- Job: lock a box lid to its base by sliding sideways, moved by finger and thumb with 15 N at most, and stay put at both ends.
- Datum: lower front edge of the lid's rail, at the slider's latched middle; x right, y rearward, z up, in mm.
- Rail: 2.2 thick, 16 high, polypropylene. A web joins its back from z 11.5 to 14; the groove above the web is 2.4 wide.
- Rail bumps: 1.4 high, 45° flanks, at x 12 and 50.2, from z 4.5 to 11. A barb of the same height at x 6.6 has a square right face and must keep the slider on.
- Base keeper: from x -15.2 to 26.8, starts at y 2.6, underside at z 2, lowered to 1.7 by a cam toward the left.
- Travel: 44, between a tab on the base and one on the lid.
- Load: the rail lifts with 30 N.
- 20,000 a year; 10 to 55 °C, washed, no lubricant.

One piece has to be hook, spring and finger grip, so I choose acetal: it slides dry on polypropylene and bears repeated bending. It is injection moulded, with steel reaching through the slots beside the spring bar to form the insides of the hooks.

The upper hook hangs on the rail's top edge. The lower one has a 3 mm jaw that rises 1.7 mm behind the rail and runs under the keeper, helped by a lead-in at its left end. Under 30 N at mid-span, the upper bar sees 30 × 30 / 4 = 225 N mm on 7.15 × 2.4 mm, or 33 MPa.

The spring bar, 2.8 × 5.5 mm, grows from the left wing and is free at the right. Its pip clears the rail by 0.25 mm and overlaps a bump by 1.15 mm. With 22.7 mm from root to pip, the strain is 0.9%. The pip's flanks are square, to lock against the barb. The slanted wings are relieved behind to pass the bumps.

The part in CadQuery (millimetres):

```python
"""Slider."""

import cadquery as cq
from math import radians, tan

DRAFT = 1
PLAY = 0.25  # between the slider and the rail
FAR = 250  # past the box on every side
RIM_LOW = 45
RAIL_Z = 40.5
RAIL_T = 2.2
RAIL_H = 16
HOOK_GRIP = 1.7
SLIDER_W = 26
WING_T, WING_SPLAY, WING_FLARE, WING_R = 2.5, 7, 3, 1
TOP_BAR_T, TOP_BAR_OUT, LOW_BAR_T, LOW_BAR_OUT = 2.5, 3, 3.8, 4
TOP_LIP_T, JAW_T, JAW_LEAD = 1.7, 3, 3
SPRING_Y, SPRING_Z, SPRING_H, SPRING_T = -1.7, 5.5, 5.5, 2.8
SPRING_GAP = 1.2
PIP_X, PIP_TIP, PIP_R = 9, 2.4, 0.3
WING = [(3.5, 26), (-7, 28.5), (-17, 2), (-LOW_BAR_OUT, -PLAY - LOW_BAR_T)]


def lean(length, angle):
    return length * tan(radians(angle))


SPRING_ROOT = SLIDER_W / 2 + lean(SPRING_Z, WING_SPLAY)


def prism(plane, corners):
    """An outline run out both ways from its plane."""
    return cq.Workplane(plane).polyline(corners).close().extrude(FAR, both=True)


def wedge(width, flare, splay):
    """A block of this width at the origin, which widens forward by flare and upward by splay."""
    right, left = (
        cq.Workplane(cq.Plane(origin=(side * width / 2, 0, 0), normal=(-side, -lean(1, flare), lean(1, splay))))
        .rect(2 * FAR, 2 * FAR)
        .extrude(FAR)
        for side in (1, -1)
    )
    return right.intersect(left)


def hook(edge, way, gap, thick, out, lip):
    """Section of a bar that hooks round the rail's edge at that height; way is 1 for the upper one, by which the slider hangs."""
    back = RAIL_T + PLAY
    corners = [(-out, gap + lean(out + back, DRAFT)), (back, gap), (back, -HOOK_GRIP), (back + lip, lean(lip, DRAFT) - HOOK_GRIP),
               (back + lip, gap + thick + way * lean(out + back + lip, DRAFT)), (-out, gap + thick)]
    return [(y, edge + way * z) for y, z in corners]


def wing_outline():
    """A finger wing from the side, run out along x. Its back is relieved to pass the rail's bumps."""
    heel = hook(0, -1, PLAY, LOW_BAR_T, LOW_BAR_OUT, JAW_T)[-2]
    low, high = RIM_LOW - RAIL_Z - 2 * PLAY, SPRING_Z + SPRING_H + 2 * PLAY
    relief = [(-PLAY, low - PLAY), (SPRING_Y, low), (SPRING_Y, high), (-PLAY, high + PLAY)]
    round_rail = [(heel[0], -3 * PLAY), (-PLAY, -2 * PLAY), *relief, (-PLAY, RAIL_H + 2 * PLAY), (RAIL_T, RAIL_H + 3 * PLAY)]
    return (
        prism("YZ", [*WING, heel, *round_rail])
        .edges("|X")
        .edges(">Z or >>Z[-2] or <Y")
        .fillet(WING_R)
    )


upper, lower = hook(RAIL_H, 1, 0, TOP_BAR_T, TOP_BAR_OUT, TOP_LIP_T), hook(0, -1, PLAY, LOW_BAR_T, LOW_BAR_OUT, JAW_T)
wings = (
    wing_outline()
    .intersect(wedge(SLIDER_W + 2 * WING_T, WING_FLARE, WING_SPLAY))
    .cut(wedge(SLIDER_W, WING_FLARE, WING_SPLAY))
)

# Two hooks, and the spring bar between them
spring = (
    cq.Workplane(origin=(SPRING_ROOT - SPRING_GAP - FAR, SPRING_Y - SPRING_T, SPRING_Z))
    .box(FAR, SPRING_T, SPRING_H, centered=False)
)
slider = (
    prism("YZ", upper)
    .union(prism("YZ", lower))
    .union(spring)
    .intersect(wedge(SLIDER_W, WING_FLARE, WING_SPLAY))
)

# Lead-in of the jaw that runs under the keeper
lead_in = (
    cq.Workplane("XZ", origin=(-SLIDER_W / 2 - PLAY, 0, HOOK_GRIP))
    .polyline([(0, 0), (0, -HOOK_GRIP / 2), (JAW_LEAD, 0)])
    .close()
    .extrude(-FAR)
)
slider = slider.cut(lead_in).union(wings)

# Detent pip behind the spring bar, clear of the rail's face
pip = (
    cq.Workplane(origin=(PIP_X, SPRING_Y - PLAY, SPRING_Z))
    .box(PIP_TIP, -SPRING_Y, SPRING_H, centered=(True, False, False))
    .edges("|Z and >Y")
    .fillet(PIP_R)
)
slider = slider.union(pip)

result = slider
```
